A condenser fan draws room air through a field of slots in a 1.5 mm steel door, and this part keeps the dust out; staff must be able to pull it off the inside of the door and wash it without tools. The field has nine columns at 19.5 mm and three rows at 51 mm, each slot being 8 x 46 mm, and a stiffener on the door begins 85 mm to the left of its centre. Four disc magnets, 10 mm across and 3 mm thick, hold the part to the steel; 200 a year.

Washing and removal by hand ask for something soft with no frame, so I cut a mat from 6 mm washable filter foam by laser. The slots cover 164 x 148 mm. The mat is 168 x 165 mm, which laps them by 2 mm at the sides and 8.5 mm above and below, and leaves 1 mm to the stiffener.

The magnets must sit on steel, not over slots. The bars between columns are 11.5 mm wide, so I put the magnets 68.25 mm either side of the centre, exactly on a bar, and 65 mm above and below it. Their holes are 10.1 mm and go right through, so the discs touch the door while the foam stands 3 mm proud of them. But with 0.1 mm of play and no floor to the holes, the foam alone doesn't keep the discs, and the mat would slip off them. So each disc is glued in round its rim, flush with the door side, with neutral-curing silicone, which stays flexible, stands washing and also fills the 3 mm of hole behind it. For this the mat lies door side down on a steel plate covered with polythene film: the plate holds the discs flush, and the silicone doesn't stick to the film. It is left there for two days to cure.

CAD program (OpenSCAD, mm):

```openscad
/*
Vent filter. Keeps dust off the condenser, and pulls off to be washed.

Drawn in its place in the machine: x to the right from the machine's left side, y backward from the door's outer face, z up from the floor.
The centre of the slots is at x = 991, z = 302, and the mat lies on the door's inner face, y = 1.5.
*/

$fn = 96;

DOOR_T = 1.5;
VENT_PITCH = 19.5;
FILTER_AT = [913 + 4 * VENT_PITCH, 251 + 51];  // x, z
FILTER_SIZE = [168, 165, 6];
FILTER_R = 4;
MAGNET_D = 10;
FILTER_MAGNETS = [for (u = [-1, 1], v = [-1, 1]) [u * 7 * VENT_PITCH / 2, v * 130 / 2]];

wide = FILTER_SIZE[0];
high = FILTER_SIZE[1];
thick = FILTER_SIZE[2];

module rounded_rectangle(w, h, r) {
    offset(r = r)
        square([w - 2 * r, h - 2 * r], center = true);
}

translate([FILTER_AT[0], DOOR_T + thick, FILTER_AT[1]])
    rotate([90, 0, 0])
        linear_extrude(height = thick)
            difference() {
                rounded_rectangle(wide, high, FILTER_R);
                // the discs are glued in flush with the door side; silicone fills the rest
                for (c = FILTER_MAGNETS)
                    translate(c)
                        circle(d = MAGNET_D + 0.1);
            }
```
